- Job: gives a levelling foot its thread at the outer end of a welding manipulator's leg.
- Leg: steel box tube, 100 mm wide, 5 mm wall, 90 mm wide inside with 3 mm corner radii. The part lies on the inside of its bottom wall.
- Foot: vertical M20 stud, 2.5 mm pitch, through a 22 mm hole in that wall. A lock nut 30 mm across flats tightens down on the part.
- From the stud's axis, the tube's floor runs 38 mm to its open end. The end slopes back above that; the part may show past the slope.
- Load along the stud: up to 9 kN down, and 4 kN up when the boom jams with the feet anchored.
- Indoor workshop floor, damp at times.
- 160 a year.

The leg's 5 mm wall would hold only two turns of an M20 thread, so the foot needs a thicker piece inside the tube.

I take 20 mm S235 plate. That is one thread diameter, or eight turns, ample for 9 kN, and it welds readily to the leg.

The plate is 72 mm square. In the 90 mm tube this leaves 9 mm on each side for the weld, and its 36 mm half-length stays just inside the end of the tube's floor. The lock nut finds a flat seat all round. The 5 mm corner radii take off the sharp corners.

It is laser-cut with its hole at the tapping size, 17.5 mm; the model shows the thread's full 20 mm. A stepped plug through both holes centres the plate over the leg's 22 mm hole while it is tacked. The M20 thread is tapped only after the plate is welded into the leg, so that weld heat can't distort it.

The model, in CadQuery:

```python
"""Toe plate."""

import cadquery as cq

FOOT_M = 20
TOE_W, TOE_T = 72, 20


result = (
    cq.Workplane("XY")
    .box(TOE_W, TOE_W, TOE_T, centered=(True, True, False))
    .edges("|Z")
    .fillet(5)
    .faces(">Z")
    .workplane(origin=(0, 0, TOE_T))
    .hole(FOOT_M)
)
```
